This is the fixed half of a clamp that holds a round air grinder, 42 mm across, on a robot's tool bracket. Measured from the grinder's axis and its back end, the bracket's flat face lies 30 mm behind the axis and has four M4 threads: two 12 mm either side of centre at 5 mm down, and two on the centre line at 22 and 40 mm down, which can only be screwed from the grinder's side. The loose half begins 2 mm in front of the axis and sends four M4 screws through, 25 mm either side at 11 and 57 mm down, reaching 14 mm behind the axis. The stone is pushed with 40 N at 212 mm down; grit and oil are everywhere, and 2,500 are needed yearly.

The section with its half-round seat is the same all the way down, so an extruded bar sawn into 68 mm lengths gives the form. It is 6061-T6, drilled, tapped, tapered at the lower end and anodised against the grit.

The seat holds the grinder over 68 mm. The split face stops 2 mm short of the axis, which leaves a 4 mm gap to the loose half, so the screws squeeze the grinder and the halves never meet.

Behind the grinder there are 9 mm of metal. The bracket screws go in from the seat, with 4.5 mm under their heads, and the heads end at least 0.5 mm below the grinder's surface. The body is 58 mm wide. That puts about 2 mm between the clamp threads and the seat, and keeps the screws close to the grinder. Their threads are 13 mm deep for 12 mm of screw. The outer corners are rounded to 7 mm.

The part in CadQuery (millimetres):

```python
"""Clamp saddle. The origin is on the grinder's axis at its back end; Z runs down the grinder, and X forward to the loose half, the cap."""

from math import radians, tan
import cadquery as cq

PITCH = {2: 0.4, 3: 0.5, 4: 0.7, 5: 0.8, 6: 1, 8: 1.25, 16: 1.5}
CLEARANCE = {2: 2.4, 3: 3.4, 4: 4.5, 5: 5.5, 6: 6.6, 8: 8.5, 16: 17.5}
BRACKET_THICK = 10
CLAMP_WIDTH = 58
CLAMP_HEIGHT = 68
SADDLE = 30
CLAMP_GAP = 4
SADDLE_ROUND = 7
CLAMP_TAPER = 3.5
CLAMP_SCREWS, PLATE_SCREWS, GUSSET_SCREWS, CLAMP_THREAD = (50, 46), 24, (22, 40), 13
GRINDER_D = 42


def tapped(d, depth):
    """A blind thread down from z = 0, drilled two pitches deeper."""
    core, floor = (d - PITCH[d]) / 2, depth + 2 * PITCH[d]
    return (
        cq.Workplane("XZ")
        .polyline([(0, 0), (0, -floor - core * tan(radians(20))), (core, -floor), (core, -depth), (d / 2, -depth), (d / 2, 0)])
        .close()
        .revolve(360, (0, 0), (0, 1))
        .val()
    )


SADDLE_HOLES = [(-PLATE_SCREWS / 2, BRACKET_THICK / 2), (PLATE_SCREWS / 2, BRACKET_THICK / 2), *((0, z) for z in GUSSET_SCREWS)]  # y, z
CLAMP_HOLES = [(y * CLAMP_SCREWS[0] / 2, (CLAMP_HEIGHT + z * CLAMP_SCREWS[1]) / 2) for y in (-1, 1) for z in (-1, 1)]
SADDLE_SEAT = 4.5 - SADDLE


def clamp_half():
    """The saddle's share of a rounded sleeve, which tapers to the grinder at its lower end."""
    return (
        cq.Workplane("XY", origin=(-SADDLE, 0, 0))
        .box(SADDLE - CLAMP_GAP / 2, CLAMP_WIDTH, CLAMP_HEIGHT, centered=(False, True, False))
        .edges("|Z and <X")
        .fillet(SADDLE_ROUND)
        .faces(">Z")
        .edges("not >X")
        .chamfer(CLAMP_TAPER)
        .cut(cq.Workplane("XY").circle(GRINDER_D / 2).extrude(CLAMP_HEIGHT))
    )


thread = tapped(4, CLAMP_THREAD)

saddle = (
    clamp_half()
    .copyWorkplane(cq.Workplane("YZ"))
    .pushPoints(SADDLE_HOLES)
    .cboreHole(CLEARANCE[4], 8, -SADDLE_SEAT)
    .copyWorkplane(cq.Workplane("YZ", origin=(-CLAMP_GAP / 2, 0, 0)))
    .pushPoints(CLAMP_HOLES)
    .cutEach(lambda loc: thread.moved(loc), useLocalCoords=True)
)

result = saddle
```
